A patient table rises on a scissor with two sides. This is the arm that the lifting ram pushes, one for each side, 120 a year. Datum: lower pivot; x runs to the upper pivot.
- Shafts 20 mm in diameter at x 0, 430 and 860, welded in.
- The ram's shaft, 40 mm in diameter, at x 686, 72 mm above the line.
- A box section, 100 mm along x and 60 mm high, is welded to the inner face at x 320.
- The next arm runs 12.3 mm outside that face.
- On each 20 mm shaft a ring, 30 mm in diameter, begins 10.3 mm outside that face.
- At the lowest position the arm rises 17.7°; the table's deck is then 50 mm above the upper pivot, and the base always 50 mm below the lower one.
- Worst load on each arm: 2,600 N across it at the upper pivot, and 5,000 N from the ram at 35° to the arm.

The arm is a flat blank, laser-cut from 10 mm S355, which welds well and leaves 2.3 mm to the next arm.

Bending sets the outline. The ends are round, 56 mm deep, and the arm deepens to 84 mm at the middle pivot. At x 320 it is 76 mm deep, so the box section has at least 6 mm above and below for its weld.

The worst section lies where the ram's lug begins, at x 596. The end load brings 2,600 x 264 = 686 N m there, and the ram adds about 36. On a depth of 72.7 mm that is 722,000/(10 x 72.7²/6) = 82 MPa. If a patient on the edge put everything on one arm, it would be twice that, still under half of the yield.

The lug is a triangle with a 31 mm rounded top, which leaves about 10 mm of steel round the 40.2 mm hole. At the lowest position it clears the deck by 4 mm. The shaft holes are 20.2 mm, for an easy fit before welding. The shafts are welded on the inner face only, because the rings outside leave just 0.3 mm.

The model, in OpenSCAD:

```openscad
// Inner arm.

$fn = 96;

SHAFT_D = 20;
SCISSOR_L = 860;
SCISSOR_T = 10;
LUG = [686, 72];
LUG_D = 40;

// Arc that rounds a symmetric peak at p, whose sides fall by rise over run.
function peak(p, run, rise, radius, steps = 24) =
    let (a = atan(rise / run))
    [for (i = [0:steps])
        let (t = 90 + a - 2 * a * i / steps)
        [p[0] + radius * cos(t), p[1] - radius / cos(a) + radius * sin(t)]];

module belly_half() {
    polygon(concat(
        [[20, 0], [20, 28]],
        peak([SCISSOR_L / 2, 42], SCISSOR_L / 2 - 20, 42 - 28, 300),
        [[SCISSOR_L - 20, 28], [SCISSOR_L - 20, 0]]
    ));
}

module scissor_arm(middle) {
    difference() {
        union() {
            hull()
                for (x = [0, SCISSOR_L])
                    translate([x, 0]) circle(d = 56);
            hull() {
                belly_half();
                mirror([0, 1]) belly_half();
            }
        }
        for (x = [0, SCISSOR_L])
            translate([x, 0]) circle(d = SHAFT_D + 0.2);
        translate([SCISSOR_L / 2, 0]) circle(d = middle);
    }
}

module lug() {
    polygon(concat(
        [[LUG[0] - 110, 20]],
        peak([LUG[0], LUG[1] + 39], 110, LUG[1] + 39 - 20, 31),
        [[LUG[0] + 110, 20]]
    ));
}

module inner_arm() {
    rotate([90, 0, 0])
        linear_extrude(height = SCISSOR_T, center = true)
            difference() {
                union() {
                    scissor_arm(SHAFT_D + 0.2);
                    lug();
                }
                translate(LUG) circle(d = LUG_D + 0.2);
            }
}

inner_arm();
```
